This part melts the plastic in a small 3D printer. It must spread the heat of one cartridge evenly to the nozzle, and let the sensor read the nozzle's temperature rather than the heater's.

- Heat break: M6, entering 5 mm from above.
- Nozzle: M6, 7.5 mm of thread from below, on the same axis. It tightens against the heat break, so its hexagon must not touch this part.
- Heater cartridge: 6 mm across, 15 mm long, 40 W.
- Thermistor cartridge: 3 mm across, 15 mm long.
- Both cartridges must be held firmly and be replaceable with a hexagon key.
- Working temperature 230 °C, reached from cold in a few minutes.
- It rides on a moving head, so it should be light.
- Three a year.

Even heat and low weight point to aluminium. 6061-T6 is sawn from bar to 16 x 26 x 12 mm and drilled, with every hole square to a face.

The threads above and below add up to 12.5 mm. A height of 12 mm leaves 0.5 mm under the block, so the nozzle's hexagon stays clear. The 16 mm width covers both 15 mm cartridges.

The heater lies 9 mm in front of the nozzle's axis, with 3 mm of metal between its bore and the M6 thread. The thermistor lies 6 mm behind, on the far side of the nozzle, only 1.45 mm from the thread. It therefore reads the nozzle and not the heater. An M3 set screw clamps each cartridge, from the front and from below.

The drilled block weighs about 11 g. Heating it by 210 K takes 11 x 0.9 x 210 = 2,080 J, or 52 s at 40 W before losses.

The model, in OpenSCAD:

```openscad
// Heater block. About the nozzle's axis, from its underside.

$fn = 96;

HOT_THREAD = 6;
BLOCK_W = 16;
BLOCK_FRONT = 16;
BLOCK_REAR = 10;
BLOCK_H = 12;
HEATER_D = 6;
HEATER_Y = -9;
SENSOR_D = 3;
SENSOR_Y = 6;
SENSOR_Z = 7;

// Drilling directions, as rotations of +z
UP = [0, 0, 0];
RIGHT = [0, 90, 0];
REAR = [-90, 0, 0];

eps = 0.01;

module block(x0, x1, y0, y1, z0, z1) {
    translate([x0, y0, z0])
        cube([x1 - x0, y1 - y0, z1 - z0]);
}

// Runs eps past both ends
module drilled(point, way, diameter, depth) {
    translate(point)
        rotate(way)
            translate([0, 0, -eps])
                cylinder(d = diameter, h = depth + 2 * eps);
}

difference() {
    block(-BLOCK_W / 2, BLOCK_W / 2, -BLOCK_FRONT, BLOCK_REAR, 0, BLOCK_H);
    drilled([0, 0, 0], UP, HOT_THREAD, BLOCK_H);  // M6
    drilled([-BLOCK_W / 2, HEATER_Y, BLOCK_H / 2], RIGHT, HEATER_D, BLOCK_W);
    drilled([0, -BLOCK_FRONT, BLOCK_H / 2], REAR, 3, BLOCK_FRONT + HEATER_Y);  // M3
    drilled([-BLOCK_W / 2, SENSOR_Y, SENSOR_Z], RIGHT, SENSOR_D + 0.1, BLOCK_W);
    drilled([0, SENSOR_Y, 0], UP, 3, SENSOR_Z);  // M3
}
```
